Behind an opening in the front of a laboratory instrument sits a USB type A socket, and a recess is needed to line the space between them, let the stick's grip (up to 16 x 8 mm) sink in, and keep fingers off the circuit board. Taking the opening's centre on the wall's inner face as datum, the opening is 29 x 12.5 mm with 1.5 mm corners, the wall runs back 8.7 degrees toward the instrument's side on a 397 mm radius and leans back 1.5 degrees, the socket is centred on the opening, and the board's edge lies 15 mm behind. A stick that misses the socket may push with 35 N, gloves and 70% ethanol touch the surface, it must not feed a fire, and 4,000 are wanted yearly.

The space behind the wall is 15 mm deep. A cup reaching 11 mm back leaves 4 mm to the board, and its hollow of about 28 x 12 mm takes the stick's grip.

The cup's back is 1.5 mm thick and has a slot of 14 x 6.5 mm. A plug's metal shell of 12 x 4.5 mm passes with 1 mm to spare all round, while a 12 mm test finger doesn't. The grip doesn't pass either: it stops on the cup's back, 4 + 1.5 = 5.5 mm ahead of the board's edge. In a socket flush with that edge, a plug 12 mm long would enter only 6.5 mm and might make no contact. I therefore ask the board's designer to let the socket stand 3.5 mm out past the board's edge, 0.5 mm short of the cup; the plug then enters 10 mm.

The wall is curved and stands askew to the plug, so the cup's front edge is cut to the same curve, with 0.15 mm left for glue. The side walls are 1.9 mm thick, and their front edges overlap the wall round the opening by about 140 mm². A push of 35 N then pulls on the glue with 35 / 140 = 0.25 MPa.

I injection mould it in flame-retardant PC-ABS. Inside and outside both taper by 2 degrees toward the back, so the wall stays even and the core draws out through the front.

CAD program (build123d, mm):

```python
"""USB recess. The opening's centre on the wall's inner face lies at (60, -228, 57.5); the front faces -Y, up is +Z, and the wall runs back toward +X."""

import math
from build123d import *

WALL = 3
BELT = (132.5, -236, 239, 16, 1700)
WAIST_Y, NOSE_R, TAIL_R = 30, 400, 2500
BELT_Z = 40
BELT_DRAFT = 1.5
USB, USB_MOUTH, USB_BACK = (60, 57.5), (29, 12.5), -217


def drafted(face, z0, z1, angle=1, true_at=None):
    """A prism from z0 to z1 that narrows toward z1; it has the face's size at z0, or at true_at."""
    way = math.copysign(1, z1 - z0)
    prism = Solid.extrude(face.moved(Pos(0, 0, z0)), (0, 0, z1 - z0))
    sides = [f for f in prism.faces() if abs(f.normal_at().Z) < 0.1]
    return prism.draft(sides, Plane((0, 0, z0 if true_at is None else true_at), z_dir=(0, 0, way)), angle)


def pad(at, size, radius, z0, z1, angle=1, true_at=None):
    with BuildSketch() as outline:
        with Locations(at):
            RectangleRounded(*size, radius)
    return drafted(outline.face(), z0, z1, angle, true_at)


def grown(size, by):
    return size[0] + 2 * by, size[1] + 2 * by


def plan(half, nose, tail, corner, side, inset=0):
    """A barrel-shaped outline, seen from above."""
    with BuildSketch() as barrel:
        with Locations((0, nose + NOSE_R)):
            Circle(NOSE_R - inset)
            Rectangle(2 * NOSE_R, NOSE_R, align=(Align.CENTER, Align.MIN))
        for place, radius in ((Location((half - side, WAIST_Y), 90), side), (Location((side - half, WAIST_Y), 90), side), (Pos(0, tail - TAIL_R), TAIL_R)):
            with Locations(place):
                Circle(radius - inset, mode=Mode.INTERSECT)
        fillet(barrel.vertices(), max(corner - inset, 2))
    return barrel.face()


def behind_nose():
    return drafted(plan(*BELT, WALL + 0.15), 10, 100, BELT_DRAFT, BELT_Z)


def usb_hollow():
    return Plane.XZ * pad(USB, grown(USB_MOUTH, -0.2), 1.5, 245, 1.5 - USB_BACK, 2, 228)


with BuildPart() as cup:
    add(Plane.XZ * pad(USB, grown(USB_MOUTH, 1.6), 3, 240, -USB_BACK, 2, 226))
    add(behind_nose(), mode=Mode.INTERSECT)
    add(usb_hollow(), mode=Mode.SUBTRACT)
    with Locations((USB[0], USB_BACK, USB[1])):
        Box(14, 4, 6.5, mode=Mode.SUBTRACT)  # passes a USB type A plug, 12 x 4.5, to a socket that stands 0.5 behind the cup

result = cup.part
```
